Design the shaft on which the whole arm frame of a sprue picker swings through up to 90°. Measured rearward from the front face of the front bearing: two 6007 bearings (35 × 62 × 14) start at 0 and 110; the frame's clamping hub, bored 35, reaches from −69 to −6; a 6 mm spacer lies before the front bearing and another behind the rear one; an M35 × 1.5 lock nut sits at 130 to 139; and the crank's clamping hub, bored 30, sits at 140 to 187. The frame's key is 10 × 8 × 50, centred at −36 on top; the crank's is 8 × 7 × 45, centred at 163.5 below. Arm stops and weight bend the shaft with up to 430 N·m at the front bearing, and the crank brings up to 79 N·m. We need 400 a year.

Bending at the front bearing decides the diameter: 430,000 / (π × 35³ / 32) = 102 MPa at the peak, which C45 bar takes. Torsion in the 30 mm tail is 79,000 / (π × 30³ / 16) = 15 MPa. The shaft is turned between chuck and centre, its keyways are milled, and the two bearing seats are then ground, because k5 leaves them only 0.011 mm of tolerance.

Between the bearings it stays 42 mm thick, so each inner ring has a 3.5 mm shoulder to bear on. The seats are k5, because the load turns back and forth on the inner rings. Under both hubs the shaft is about 0.03 mm small, so the hubs slide on before they are clamped. The tail steps down to 30 mm, so rear bearing, spacer and nut pass over it freely.

The keyways are 5 and 4 mm deep, which leaves 3 mm of each key in its hub. The surface is blackened against oil mist and handling.

CAD program (CadQuery, mm):

```python
"""Swing shaft, along y with its rear toward +y and its top toward +z; the front face of the front bearing, from which the brief measures, lies at y = -72."""

import cadquery as cq

NOSE_Y = -74
TAIL_Y = 58
SWING_BEARING = (35, 62, 14)
BEARING_Y = (NOSE_Y + 2, TAIL_Y - 6 - SWING_BEARING[2])  # front faces; in the housing, which is not drawn here, the front bearing floats and two circlips hold the rear one
HUB_FRONT = -141
SHAFT_D, SHOULDER_OUT, TAIL_D, TAIL_FROM, SHAFT_END = SWING_BEARING[0], 42, 30, 68, 115
HEAD_KEY, CRANK_KEY = (10, 8, 50, -108), (8, 7, 45, 91.5)  # DIN 6885 A: width, height, length, place; each lies opposite its hub's slit
KEY_RISE = 3  # above the shaft


def shaft_profile():
    slip, seat, tail = SHAFT_D / 2 - 0.015, SHAFT_D / 2 + 0.005, TAIL_D / 2 - 0.015  # f7 in the hubs, k5 in the bearings
    near, far = BEARING_Y[0] + SWING_BEARING[2], BEARING_Y[1] + SWING_BEARING[2]
    return [(0, HUB_FRONT), (slip - 0.5, HUB_FRONT), (slip, HUB_FRONT + 0.5), (slip, BEARING_Y[0] - 2), (seat, BEARING_Y[0] - 1), (seat, near), (SHOULDER_OUT / 2, near),
            (SHOULDER_OUT / 2, BEARING_Y[1]), (seat, BEARING_Y[1]), (seat, far + 1), (SHAFT_D / 2, far + 2), (SHAFT_D / 2, TAIL_FROM - 1), (SHAFT_D / 2 - 1, TAIL_FROM),
            (tail, TAIL_FROM), (tail, SHAFT_END - 1), (tail - 1, SHAFT_END), (0, SHAFT_END)]


KEYWAYS = [(HEAD_KEY, SHAFT_D, 1), (CRANK_KEY, TAIL_D, -1)]  # key, the shaft there, above or below

shaft = cq.Workplane("XY").polyline(shaft_profile()).close().revolve(360, (0, 0), (0, 1))
for (w, h, length, y), d, s in KEYWAYS:
    keyway = (
        cq.Workplane("XY", origin=(0, y, s * (d / 2 + KEY_RISE - h)))
        .slot2D(length, w, 90)
        .extrude(s * h)
    )
    shaft = shaft.cut(keyway)

result = shaft
```
